The left rear corner of a delivery robot's tower, left as seen from the front, needs an upright, 3,000 a year. Measure from the floor, the robot's mid-plane and the wheel axle.

Three decks screw to its inner face, 164 from the mid-plane, with M5 at heights 255.5, 568.5 and 938.5, each 150 and 188 behind the axle. The side skin's bosses press on its outer face, 170 from the mid-plane, with M4 screws 174 behind the axle at heights 300, 615 and 880. Two cross straps lie on its rear face, 208 behind the axle, with M4 screws 177 out at heights 340 and 850.

The locker liners slide in from behind, so nothing may stand inside 164. Outward there is room to 190, but only to 187 at the rear face, where the base shell's corner curves in. Stay between heights 245 and 947, the underside of the top cover, and behind 125. A person may lean on the side with 150 N, midway between the upper two decks.

The decks and the side skin want a flat wall 6 mm thick; the straps want a face that looks backward. An angle gives both. Its long leg is 75 mm deep and takes each deck's two screws. The 22 mm short leg turns outward at the rear, since the liners need the inside.

The short leg also stiffens the upright sideways. A plain 75 × 6 strip has a second moment of 1,350 mm⁴; the angle has about 13,000. With 150 N in the middle of the 370 mm span it bends 0.2 mm, where the strip would bend 1.7.

The section is the same all the way up, so it is extruded in 6063-T6 and sawn to 697 mm. Then only holes remain, all tapped straight through the 6 mm walls: six M5, three M4 in the side and two M4 in the rear. Black anodising finishes it.

The part in FreeCAD (millimetres):

```python
"""Left rear upright."""

import FreeCAD as App
import Part
from FreeCAD import Vector
import math

LEFT = -1
REAR_SEAM_Y = 163
SKIN_TOP = 904
STOP_Z = 850
DECK_FACE = {"bottom": (272, -1), "middle": (585, -1), "top": (922, 1)}  # height of the flat face, and the way the flanges point
FLANGE_SCREW = 16.5
UPRIGHT_X, UPRIGHT_T, UPRIGHT_Z = 164, 6, (248, 945)
UPRIGHT_OUT = UPRIGHT_X + UPRIGHT_T
REAR_UPRIGHT_Y = (133, 208)
REAR_LEG = 22
LINER_STRAP_Z = {"lower": 340, "upper": STOP_Z}
X, Y, Z = Vector(1, 0, 0), Vector(0, 1, 0), Vector(0, 0, 1)


def holes(points, way, d, depth):
    return [Part.makeCylinder(d / 2, depth, Vector(*point), way) for point in points]


def outline(points, z):
    """A polygon; a third number rounds that corner."""
    corners = [Vector(x, y, z) for x, y, _ in points]
    edges = []
    last = None
    for i, corner in enumerate(corners):
        radius = points[i][2]
        back = (corners[i - 1] - corner).normalize()
        ahead = (corners[(i + 1) % len(corners)] - corner).normalize()
        start, end = corner + back * radius, corner + ahead * radius
        # every corner is square
        middle = corner + (back + ahead) * (radius * (1 - math.sqrt(0.5)))
        if last is None:
            first = start
        else:
            edges.append(Part.LineSegment(last, start).toShape())
        edges.append(Part.Arc(start, middle, end).toShape())
        last = end
    edges.append(Part.LineSegment(last, first).toShape())
    return Part.Face(Part.Wire(edges))


def flange_line(deck):
    face, way = DECK_FACE[deck]
    return face + way * FLANGE_SCREW


DECK_SCREW_Y = (-135, 20, 150, 188)
SKIN_BOSSES = [*((y, SKIN_TOP + 11) for y in (-140, 2)), *((REAR_SEAM_Y + 11, z) for z in (300, 615, 880))]
STRAP_END_X = 177


def through_upright(side, d, points):
    return holes([(side * UPRIGHT_X, y, z) for y, z in points], X * side, d, UPRIGHT_T)


def frame_holes(side, span):
    """Taps for the decks and the side skin, in one upright."""
    deck_screws = [(y, flange_line(deck)) for y in DECK_SCREW_Y if span[0] < y < span[1] for deck in DECK_FACE]
    skin_screws = [(y, z) for y, z in SKIN_BOSSES if span[0] < y < span[1]]
    return through_upright(side, 5, deck_screws) + through_upright(side, 4, skin_screws)


def rear_upright_section(side):
    (front, rear), toe = REAR_UPRIGHT_Y, UPRIGHT_X + REAR_LEG
    corners = [(UPRIGHT_X, front, 0.5), (UPRIGHT_OUT, front, 0.5), (UPRIGHT_OUT, rear - UPRIGHT_T, 2), (toe, rear - UPRIGHT_T, 0.5), (toe, rear, 0.5), (UPRIGHT_X, rear, 2)]
    return outline([(side * x, y, r) for x, y, r in corners], UPRIGHT_Z[0])


side = LEFT

angle = rear_upright_section(side).extrude(Z * (UPRIGHT_Z[1] - UPRIGHT_Z[0]))
angle = angle.cut(frame_holes(side, REAR_UPRIGHT_Y))
angle = angle.cut(holes([(side * STRAP_END_X, REAR_UPRIGHT_Y[1], z) for z in LINER_STRAP_Z.values()], -Y, 4, UPRIGHT_T))

result = angle
Part.show(result)
```
